Four small geared drives in a floor robot, two for wheels and two for brushes, all start with this gear on the motor's knurled 2 mm shaft, so 400,000 are needed a year. Measured from the motor's face, the shaft ends at 8 mm and the mating gear's teeth lie from 4 to 7 mm; that gear is acetal, with 52 teeth of module 0.5, a 20° pressure angle and a profile shift of -0.25, on a centre 16.5 mm away. The motors turn at up to 7,000 rpm and give up to 6 mN m in both directions, inside a closed case, and the first reduction should be as large as such small teeth allow.

Fourteen teeth give 3.7 to 1 in the first stage. A plain 20° gear with fewer than 17 teeth is undercut at the root, and 14 teeth need a shift of about 0.18 to avoid it. This one has +0.25, which matches the mating gear's -0.25 and keeps the centres at 16.5 mm.

It is moulded in PA6, an unlike partner for acetal, through a pin gate in the middle of its closed face. That keeps the flow even to all the teeth.

The bore is 1.96 mm for a press fit on the knurl, with a flared mouth. It is blind and 5 mm deep: pushed on until the shaft meets its floor, the pinion sits from 3 to 9 mm without a gauge and overlaps its mate by at least 1 mm at each end. The root is 6 mm across, so 2 mm of wall surrounds the press fit. At 6 mN m the teeth carry 6/3.5 = 1.7 N.

The model, in CadQuery:

```python
"""Motor pinion. Pressed on until the shaft meets the floor of its bore. z = 0 is its open end, which then sits 3 mm from the motor's face."""

import math
import cadquery as cq

MODULE, SHIFT, BACKLASH = 0.5, 0.25, 0.1
PINION_TEETH = 14
PINION_FACE = 5
MOTOR_SHAFT = 2
LEAD_IN = 0.4
LEAD_ANGLE = 35


def polar(r, angle):
    return r * math.cos(math.radians(angle)), r * math.sin(math.radians(angle))


def slope(angle):
    return math.tan(math.radians(angle))


def teeth(count):
    """The sketch of an involute spur gear with a tooth on +x. Pinions are shifted out and wheels in."""
    shift = SHIFT if count == PINION_TEETH else -SHIFT
    pitch, pressure = MODULE * count / 2, math.radians(20)
    base, root, tip = pitch * math.cos(pressure), pitch + MODULE * (shift - 1.25), pitch + MODULE * (shift + 1)
    involute = lambda a: math.tan(a) - a
    thick = MODULE * (math.pi / 2 + 2 * shift * math.tan(pressure)) - BACKLASH / 2
    half = lambda r: math.degrees(thick / 2 / pitch + involute(pressure) - involute(math.acos(min(base / r, 1))))
    at = lambda r, side, tooth: polar(r, 360 * tooth / count + side * half(r))
    foot = max(base, root)
    middle = (foot + tip) / 2

    outline = cq.Workplane("XY").moveTo(*at(root, -1, 0))
    for k in range(count):
        if k > 0:
            outline = outline.lineTo(*at(root, -1, k))
        if root < foot:
            outline = outline.lineTo(*at(foot, -1, k))
        outline = (
            outline.threePointArc(at(middle, -1, k), at(tip, -1, k))
            .lineTo(*at(tip, 1, k))
            .threePointArc(at(middle, 1, k), at(foot, 1, k))
        )
        if root < foot:
            outline = outline.lineTo(*at(root, 1, k))
    return outline.close()


bore_radius = (MOTOR_SHAFT - 0.04) / 2

# The blind bore with its lead-in
bore = (
    cq.Workplane("XZ")
    .polyline([
        (0, 0),
        (bore_radius + LEAD_IN * slope(LEAD_ANGLE), 0),
        (bore_radius, LEAD_IN),
        (bore_radius, PINION_FACE),
        (0, PINION_FACE),
    ])
    .close()
    .revolve(360, (0, 0, 0), (0, 1, 0))
)

pinion = teeth(PINION_TEETH).extrude(PINION_FACE + 1).cut(bore)

result = pinion
```
